- Plate that joins a hoist's rods to the gripper frame below. There is one at each end of the hoist, the second turned half round.
- Datum: midway between two 30 mm guide rods, which stand on the plate at y = ±140 mm, x = 0.
- A lifting rod stands at x = −100, y = 0 and pulls with up to 1.4 kN.
- A 30 mm square rack stands at x = 0. It is at y = −64 mm at one end of the hoist and at y = +64 mm at the other.
- All rods and racks have M12 threads in their feet.
- Below, two 40 mm wide slotted aluminium beams run along x at y = ±240 mm and carry the load. They take M8 slot nuts.
- The plate travels with every sheet, so mass counts.
- 12 a year.

The lifting rod pulls in the middle while the load hangs 240 mm to each side. As a simple beam the plate bends with 1.4 kN × 480 / 4 = 168 N m. At 180 mm wide and 15 mm thick, less the lifting rod's hole, that gives 27 MPa and about 0.9 mm of bend. Aluminium 6061-T6 takes this easily at a third of steel's mass.

The outline is 180 × 540 mm with 20 mm corners, from x = −140 to 40. It covers all the rods and reaches 10 mm past the beams' outer sides. Rods and rack take 13.5 mm holes for M12 screws from below. Four 9 mm holes, two over each beam and 120 mm apart, keep the beams from twisting.

The rack's hole is cut on both sides. One plate then fits either end, and the spare hole costs nothing on a laser.

The model, in CadQuery:

```python
"""Yoke."""

import cadquery as cq

SIDES = (-1, 1)
CLEAR = {5: 5.5, 6: 6.6, 8: 9, 10: 11, 12: 13.5, 14: 15.5, 16: 18}  # clearance holes, ISO 273 medium, but for M16 18 instead of 17.5
MODULE = 3
PINION_TEETH = 34
PINION_SHIFT = 0.3
PINION_R = MODULE * PINION_TEETH / 2
RACK = 30
RACK_PITCH_LINE, MESH = RACK - MODULE, PINION_R + PINION_SHIFT * MODULE  # from a rack's back, and from its pinion's axis
ROD_Y = 140
CYLINDER_X = -100
HOIST_RACK_Y = -MESH - RACK_PITCH_LINE + RACK / 2
YOKE_T = 15
YOKE_X = (-140, 40)
YOKE_L = 540
YOKE_SCREWS = (-110, 10)
SPINE_Y = 240

ROD_SPOTS = [(0, s * ROD_Y) for s in SIDES]

yoke = (
    cq.Workplane("XY")
    .box(YOKE_X[1] - YOKE_X[0], YOKE_L, YOKE_T, centered=(True, True, False))
    .translate((sum(YOKE_X) / 2, 0, 0))
    .edges("|Z")
    .fillet(20)
    .faces(">Z")
    .workplane(origin=(0, 0, YOKE_T))
    .pushPoints(ROD_SPOTS + [(0, s * HOIST_RACK_Y) for s in SIDES] + [(CYLINDER_X, 0)])
    .hole(CLEAR[12])
    .pushPoints([(x, s * SPINE_Y) for x in YOKE_SCREWS for s in SIDES])
    .hole(CLEAR[8])
)

result = yoke
```
